- Toothed-belt pulley for the small drives in a robot's wrist; runs 1:1 with its partner.
- Belt: round teeth, 5 mm pitch, 9 wide, 500 long, on 180 mm centres.
- Datum: the shaft's shoulder; mm outward. Belt centre at 14.5. A cover's inside lies at 24.
- Shaft: Ø14, 15.8 to 15.9 long, with a key 5 wide whose top is 9.0 from the centre, and an M5 thread in its end.
- In one position the shoulder is a ball bearing's inner ring, Ø19.2; the outer ring beside it stands still.
- A loose flange, with a Ø19.6 boss, closes the outer end so that belts can be changed. Its boss bears at 16.
- Up to 1.5 N m and 5,620 rpm, reversing.
- Three per robot, 600 a year.

Belt length and centres give the tooth count: (500 − 2 × 180) / 5 = 28 teeth. The pitch radius is 22.3 mm, so the belt pulls with at most 1.5 / 0.0223 = 67 N. Aluminium 6061-T6 is ample, and keeps inertia low on a drive that reverses often.

The blank is turned, then the teeth and a 5.05 mm keyway are cut. The toothed part is 11.5 mm wide for a 9 mm belt. Cut straight into the rim, the grooves would have sharp edges there, which would cut into the rounded roots of the belt's teeth. Both edges of each groove therefore have a radius of 0.4 mm. The inner flange, Ø48, is part of the pulley; the outer end is open, so a belt slides off once the loose flange is removed. A Ø20 recess takes that flange's boss.

The bore is 16 mm long, slightly more than the shaft. The end screw therefore clamps the hub against the shoulder and takes out the key's play. At its foot the hub narrows to Ø19, so that it touches only the bearing's inner ring.

The model, in build123d:

```python
"""Pulley."""

import math
from build123d import *

def outline(points, on=Plane.XY):
    """A face through corners (x, y) or (x, y, radius)."""
    with BuildSketch() as sketch:
        Polygon(*[p[:2] for p in points], align=None)
        for p in points:
            if len(p) > 2:
                fillet(sketch.vertices().sort_by_distance((p[0], p[1], 0))[0], p[2])
    face = sketch.face()
    return on.location * (face if face.normal_at().Z > 0 else -face)


def prism(face, z0, z1):
    return Solid.extrude(Pos(0, 0, z0) * face, (0, 0, z1 - z0))


def block(x0, x1, y0, y1, z0, z1, r=0):
    return prism(outline([(x, y, r) if r else (x, y) for x, y in ((x0, y0), (x1, y0), (x1, y1), (x0, y1))]), z0, z1)


def chamfered(profile):
    """Corners (d, z) or (d, z, chamfer) of a turned section, with each chamfer drawn out as two corners."""
    out = []
    for k, (d, z, *size) in enumerate(profile):
        for other in (profile[k - 1], profile[(k + 1) % len(profile)]) if size else ():
            step = size[0] / math.hypot((other[0] - d) / 2, other[1] - z)
            out.append((d + (other[0] - d) * step, z + (other[1] - z) * step))
        out += [] if size else [(d, z)]
    return out


def half_section(profile):
    """The sketch of a turned piece, from corners (diameter, z)."""
    return outline([(d / 2, z) for d, z in chamfered(profile)], Plane.XZ)


def cut(*solids):
    add(list(solids), mode=Mode.SUBTRACT)


KEY_PLAY = 0.05  # on the width of a hub's keyway, DIN 6885 D10; the shaft's end screw clamps the hub


def machine(features):
    for feature in features:
        cut(*feature.solids())


def keyway(key, top, long):
    return block(0, top, -(key + KEY_PLAY) / 2, (key + KEY_PLAY) / 2, -1, long)


PULLEY_TEETH = 28
BELT_PITCH = 5
PULLEY_R = PULLEY_TEETH * BELT_PITCH / (2 * math.pi)
PULLEY_D, GROOVE_D, GROOVE_DEEP = 2 * PULLEY_R - 1.14, 3.2, 2.2  # HTD 5M
GROOVE_EDGE = 0.4  # radius of the grooves' edges at the rim, which spares the roots of the belt's teeth
SMALL_SHAFT = 14
SMALL_KEY = 5
SMALL_KEY_TOP = 9.3
PULLEY = [(SMALL_SHAFT, 0, 0.3), (19, 0), (22, 1), (26, 1), (26, 7), (48, 7, 0.3), (48, 8.5, 0.3), (PULLEY_D, 8.5), (PULLEY_D, 20), (20, 20), (20, 16), (SMALL_SHAFT, 16)]
PULLEY_TOOTHED = (20, 8.5)


def pulley(profile, toothed, work=()):
    with BuildPart() as wheel:
        revolve(half_section(profile))
        with BuildSketch(Plane.XY.offset(min(toothed))):
            with PolarLocations(PULLEY_D / 2 - GROOVE_DEEP + 4, PULLEY_TEETH):
                SlotOverall(8, GROOVE_D)
        extrude(amount=abs(toothed[1] - toothed[0]), mode=Mode.SUBTRACT)
        on_rim = lambda e: abs(math.hypot(e.center().X, e.center().Y) - PULLEY_D / 2) < 0.01
        fillet(wheel.edges().filter_by(Axis.Z).filter_by(on_rim), GROOVE_EDGE)
        machine(work)
    return wheel.part


with BuildPart() as wheel:
    add(pulley(PULLEY, PULLEY_TOOTHED))
    cut(keyway(SMALL_KEY, SMALL_KEY_TOP, 22))

result = wheel.part
```
